- Spacer between a carriage plate and the bearings of a guide roller, clamped by an M12 bolt.
- Datum: the plate's outer face, on the bolt's axis.
- Plate: it has an 18 mm hole, whose centre lies 1 mm off the bolt's axis. The spacer must bear on the plate all round it.
- Bearing: the inner ring's face is at 11.75 mm. The ring is 12 mm inside and 18.4 mm outside; its seal and outer ring must stay free.
- The roller turns round the spacer from 2.25 mm outwards, with a 31.9 mm bore. Between 10.4 and 11.75 mm a retaining ring narrows that bore to about 27 mm, and to about 20 mm at its lugs.
- Load: 420 N across the axis, 21.7 mm from the plate.
- 480 a year, in powder dust.

The two ends ask for different diameters. At the plate, 25 mm covers the offset hole and still leaves a 2 mm ledge at the narrowest point, after the edge chamfer. At the bearing, 18 mm touches only the inner ring. A cone joins them between 6.75 and 10.25 mm, which also keeps clear of the retaining ring.

The length is 11.75 mm. Both ends are faced, because they set the roller square to its rail. The 12.2 mm bore slides over the bolt with little play. Clamped tight, the spacer passes the roller's 420 N x 21.7 mm = 9.1 N m into the plate through its wide foot.

It is a short round part needed 480 times a year, so I turn it from free-cutting steel bar and zinc plate it.

The part in build123d (millimetres):

```python
"""Standoff."""

import math
from build123d import *

PLATE_T = 6.35
CAP_T = 9.53
BEARINGS = {"6201": (12, 18.4, 32, 10), "6204": (20, 28.6, 47, 14), "6205": (25, 33.6, 52, 15)}  # bore, inner ring, outside, width
BELT_PITCH = 10
BELT_BACK = 1.1
PULLEY_TEETH = 44
PULLEY_R = PULLEY_TEETH * BELT_PITCH / (2 * math.pi)
DRIVE_Y = 325
BELT_REAR = DRIVE_Y + PULLEY_R
WEIGHT_RAIL_Y = 464
CARRIAGE_GAP = 50.8
ROLLER_X = 34
ROLLER_SEAT = 29.5
HALF_X = CARRIAGE_GAP / 2 + PLATE_T  # outer face of a carriage half
BEARING_PAIR = 2 * BEARINGS["6201"][3]
STANDOFF_L = ROLLER_X + ROLLER_SEAT - BEARING_PAIR - HALF_X
WEIGHT_Y = BELT_REAR + BELT_BACK
WEIGHT_STANDOFF_L = WEIGHT_RAIL_Y - BEARING_PAIR / 2 - WEIGHT_Y - CAP_T
STANDOFF_OUT, WEIGHT_STANDOFF_OUT = ([(24, 0), (25, 0.5), (25, l - 5), (18, l - 1.5), (18, l)] for l in (STANDOFF_L, WEIGHT_STANDOFF_L))
ROLLER_BOLT_BORE = 12.2
FRONT = Plane.XZ


def outline(*corners, r=0):
    """A sketch through the corners, which are rounded by r."""
    with BuildSketch() as sketch:
        Polygon(*corners, align=None)
        if r:
            fillet(sketch.vertices(), r)
    return sketch.sketch


def turn(outside, inside=0):
    """Revolves a profile of (diameter, z) about z; inside is a profile too, or a plain bore."""
    if not isinstance(inside, list):
        inside = [(inside, outside[0][1]), (inside, outside[-1][1])]
    revolve(FRONT * outline(*[(d / 2, z) for d, z in outside + inside[::-1]]), Axis.Z)


with BuildPart() as standoff:
    turn(STANDOFF_OUT, ROLLER_BOLT_BORE)

result = standoff.part
```
